Inside a robot arm a cable harness 26 mm across, wrapped in rubber tape, must be held fast against a sheet wall so that it twists only beyond that point. The wall is 3.04 mm thick and has two 6.6 mm holes for M6 screws, 24.5 mm to each side of the harness's middle; the screws go in from the far side of the wall, where the fitter can reach. In one of the two places the part enters through a window 94 mm along the harness and 68 mm across it. The robot takes two, so 2,000 are needed a year.

The screws come through the wall from outside, so the clamp itself must carry the threads. That asks for thick feet, and a profile cut from 12.7 mm plate gives feet and arch in one piece. It is 5052 aluminium, laser-cut, tapped in a jig and tumbled, which takes the sharp edges off where it touches the cables.

The opening is 26 mm wide and 26 mm high with a round top, so the tape is pressed as the feet pull down on the wall. The band round it is 7 mm thick.

The feet are 12 mm high and tapped M6 right through, 24.5 mm from the middle. A 12 mm screw through the 3.04 mm wall gets 9 mm of thread, enough in aluminium. Over the feet the piece is 63 mm wide, so it passes the 68 mm window.

CAD program (CadQuery, mm):

```python
"""Arm saddle."""

import cadquery as cq

ARM_BUNDLE = 26
SADDLE_HALF = ARM_BUNDLE / 2 + 11.5  # from a saddle's middle to its screws
SADDLE_T, SADDLE_FOOT, SADDLE_BAND = 12.7, 12, 7


def arch(r):
    middle = ARM_BUNDLE / 2
    return (
        cq.Workplane("XY")
        .moveTo(-r, 0)
        .lineTo(-r, middle)
        .threePointArc((0, middle + r), (r, middle))
        .lineTo(r, 0)
        .close()
        .extrude(SADDLE_T)
    )


feet = (
    cq.Workplane("XY")
    .box(2 * (SADDLE_HALF + 7), SADDLE_FOOT, SADDLE_T, centered=(True, False, False))
    .edges("|Z")
    .fillet(2)
)

saddle_holes = (
    cq.Workplane("XZ", origin=(0, 0, SADDLE_T / 2))
    .pushPoints([(way * SADDLE_HALF, 0) for way in (1, -1)])
    .circle(6 / 2)
    .extrude(-SADDLE_FOOT)
)

result = (
    feet
    .union(arch(ARM_BUNDLE / 2 + SADDLE_BAND))
    .cut(arch(ARM_BUNDLE / 2))
    .cut(saddle_holes)
)
```
